An infrared lamp is held by its two ceramic end caps, and a painter should be able to change it from the front without tools at the holder. Each dryer has six such holders, so 12,000 a year.

The holder sits on a flat mirror strip, 34 mm wide, with two 2.9 mm screws 22 mm apart across the strip. From the point midway between them, the lamp's axis is 27 mm in front. The ceramic cap is 15 mm deep and 9 mm wide from 9 to 24 mm outward, with its long edges rounded by 1 mm. Inward of that it has a flange, 19 x 12 mm. The lamp weighs about 60 g and grows in length as it heats, so it must be free to slide by 1 mm. The place may reach 350 °C.

A lamp that snaps in and still slides calls for a spring clip. I blank and fold it from 0.8 mm spring strip, stainless 301, which bears the heat better than a plated carbon spring.

The foot is 32 mm wide, with two 3.4 mm holes. The leg stands up about 12 mm outward of the screws, 3 mm clear of the cap's flange, which leaves room for expansion. In its middle a 6 mm post supports the cap at the right height. Beside it stand two fingers with 0.1 mm of play to the cap's flanks, and their barbs, while free, reach 0.7 mm over its front edge. The cap's rounded edges hold each barb 0.3 mm out, and that presses the cap onto the post.

To let the cap pass, each finger bends by 0.7 mm over about 28 mm of length. At 1.9 mm wide, that takes about 8 N and some 470 MPa, which hard spring strip stands. Slits beside the post give the fingers that length. Corners are rounded by 0.5 mm against cracks.

Hard 301 keeps its spring only below about 300 °C, so at 350 °C the fingers slowly lose their press on the cap. The barbs then still reach 0.4 mm over its edges. To bend a finger that far takes over 4 N, and the lamp's 0.6 N hangs on four of them, so it stays in.

CAD program (OpenSCAD, mm):

```openscad
// Lamp bracket.
//
// A spring clip: the lamp's SK15 cap lies on a post, and two barbed fingers press it there.

$fn = 96;

SHELF_Y = -5.5;
MIRROR_T = 0.5;
FACET_W = 34;
LAMP_Y = -33;
LAMP_CAP = [15, 9, 22];
HOLDER_T = 0.8;
HOLDER_SCREWS = [[0, -11], [0, 11]];
FINGER_W = 2;
FINGER_SLIT = 1.5;
BARB = 0.7;

HOLDER_Y = SHELF_Y - MIRROR_T;

w = FACET_W / 2 - 1;
r = 4 * HOLDER_T;
side = LAMP_CAP[1] / 2;
seat = HOLDER_Y - LAMP_Y - HOLDER_T - r - LAMP_CAP[0] / 2;
crest = seat + LAMP_CAP[0];
outer = side + FINGER_W;
bend_r = HOLDER_T + r;
bend_x = 9;
leg_fillet = 0.5;
eps = 0.01;

// One side of the leg: x runs up the leg, y out from its middle.
half = [
    [0, outer], [crest + 5, outer], [crest + 5, side + 0.8],
    [crest + 0.8, side - BARB], [crest - 0.2, side - BARB], [crest - 1, side + 0.1],
    [2, side + 0.1], [2, side - FINGER_SLIT], [seat, side - FINGER_SLIT]
];

module foot() {
    linear_extrude(HOLDER_T)
        difference() {
            translate([1.5, 0])
                offset(r = 2) offset(delta = -2)
                    square([15, 2 * w], center = true);
            for (p = HOLDER_SCREWS)
                translate(p) circle(d = 3.4);
        }
}

// A quarter turn, with short straight ends that run into the foot and the leg.
module bend() {
    step = 360 / $fn;
    rotate([90, 0, 0])
        linear_extrude(2 * outer, center = true)
            polygon(concat(
                [[bend_x - eps, 0]],
                [for (a = [-90 : step : 0]) [bend_x + bend_r * cos(a), bend_r + bend_r * sin(a)]],
                [[bend_x + bend_r, bend_r + eps], [bend_x + r, bend_r + eps]],
                [for (a = [0 : -step : -90]) [bend_x + r * cos(a), bend_r + r * sin(a)]],
                [[bend_x - eps, HOLDER_T]]
            ));
}

module leg() {
    translate([bend_x + bend_r, 0, bend_r])
        rotate([0, -90, 0])
            linear_extrude(HOLDER_T) {
                offset(r = -leg_fillet) offset(delta = leg_fillet)
                    offset(r = leg_fillet) offset(delta = -leg_fillet)
                        polygon(concat(
                            [for (p = half) [p[0], -p[1]]],
                            [for (i = [len(half) - 1 : -1 : 0]) half[i]]
                        ));
                // The corners at the bend stay square.
                translate([0, -outer])
                    square([2 * leg_fillet, 2 * outer]);
            }
}

module make_lamp_bracket() {
    union() {
        foot();
        bend();
        leg();
    }
}

make_lamp_bracket();
```
